In each of a robot vacuum's four geared drives this gear takes the motor's speed down by 4.5 and passes it on. It turns freely on a fixed 2 mm steel pin between two bosses 8.9 mm apart. Measured from the lower boss, the motor's acetal pinion has 12 teeth of module 0.5, shifted +0.3, up to 3.8 mm; its axis is 16.5 mm away. The next gear, also acetal, has module 0.6 teeth shifted −0.3, from 4.2 to 7.7 mm. It has 48 teeth at 18 mm in three drives and 44 teeth at 16.8 mm in the fourth, and it overlaps this gear from above. The worst drive loads it with 0.06 N m, and it turns at about 1,500 rpm there. Four go into each machine, 200,000 a year.

Both neighbours are acetal, and acetal wears and squeaks against itself, so this gear is PA6. It is injection moulded in one piece, which keeps both sets of teeth true to each other.

The large wheel has 54 teeth of module 0.5 and is 3 mm wide. It ends 1 mm below the next gear, which reaches over it. The small one has 12 teeth of module 0.6 over 5.5 mm. Twelve teeth would be undercut, so they are shifted by +0.3; the wheel's −0.3 matches the motor pinion and keeps the plain centre distance.

At 0.06 N m the small teeth carry 0.06 / 0.0036 m = 17 N. Over the 3.5 mm in mesh that is about 26 MPa, with a form factor of 0.3. The bore is 2.12 mm and straight over the full 8.5 mm, which leaves 0.4 mm of end play. A 1.2 mm recess in the wheel's face evens out the thickness. The gate is on the floor of that recess, clear of the teeth, where its stub can't rub on a boss.

The model, in FreeCAD:

```python
"""First gear, about z. The face of the lower boss lies at z = 3.3, 0.2 under the gear."""

import FreeCAD as App
import Part
from FreeCAD import Vector
from math import acos, cos, degrees, pi, radians, sin, tan

FIRST_WHEEL = (0.5, 54, -0.3)
FIRST_PINION = (0.6, 12, 0.3)
BACKLASH = 0.05
GEAR_PIN = 2
FIRST_Z = (3.5, 6.5, 12)


def polar(radius, angle):
    return Vector(radius * cos(radians(angle)), radius * sin(radians(angle)), 0)


def prism(outline, z0, z1):
    """A face at z0, drawn to z1."""
    return outline.translated(Vector(0, 0, z0)).extrude(Vector(0, 0, z1 - z0))


def seat(d, mouth, floor, lead=0.3):
    """A hole for a pin or bush: d across, with a lead-in at its mouth, which lies below its floor."""
    bore = Part.makeCylinder(d / 2, floor - mouth, Vector(0, 0, mouth))
    lead_in = Part.makeCone(d / 2 + lead, d / 2, lead, Vector(0, 0, mouth))
    return bore, lead_in


def teeth(module, count, shift):
    """An involute gear of 20 degrees, with a tooth on +x."""
    pitch, press = module * count / 2, radians(20)
    base, tip, root = pitch * cos(press), pitch + module * (0.95 + shift), pitch - module * (1.25 - shift)
    half = (pi / 2 + 2 * shift * tan(press) - BACKLASH / module) / count + tan(press) - press
    radii = [max(base, root), (2 * max(base, root) + tip) / 3, tip]
    flank = [(r, degrees(half - tan(acos(base / r)) + acos(base / r))) for r in radii]
    edges = []
    for k in range(count):
        at = 360 * k / count
        rise, fall = [polar(r, at - a) for r, a in flank], [polar(r, at + a) for r, a in reversed(flank)]
        ahead = polar(radii[0], at + 360 / count - flank[0][1])
        gap = [polar(root, at + flank[0][1]), polar(root, at + 360 / count - flank[0][1])] if root < base else []
        edges += [Part.Arc(*rise).toShape(), Part.LineSegment(rise[-1], fall[0]).toShape(), Part.Arc(*fall).toShape()]
        edges += [Part.LineSegment(a, b).toShape() for a, b in zip([fall[-1], *gap], [*gap, ahead])]
    return Part.Face(Part.Wire(edges))


def tip_radius(gear):
    module, count, shift = gear
    return module * (count / 2 + 1 + shift)


wheel = FIRST_WHEEL
pinion = FIRST_PINION
faces = FIRST_Z

low, step, high = faces
gear = prism(teeth(*wheel), low, step)
gear = gear.fuse(prism(teeth(*pinion), step, high)).removeSplitter()

recess = Part.makeCylinder(tip_radius(wheel) - 3, 1.2, Vector(0, 0, low))
recess = recess.cut(Part.makeCylinder(3.2, 1.2, Vector(0, 0, low)))
gear = gear.cut(recess)

for tool in seat(GEAR_PIN + 0.12, low, high, 0.2):
    gear = gear.cut(tool)

result = gear.removeSplitter()
Part.show(result)
```
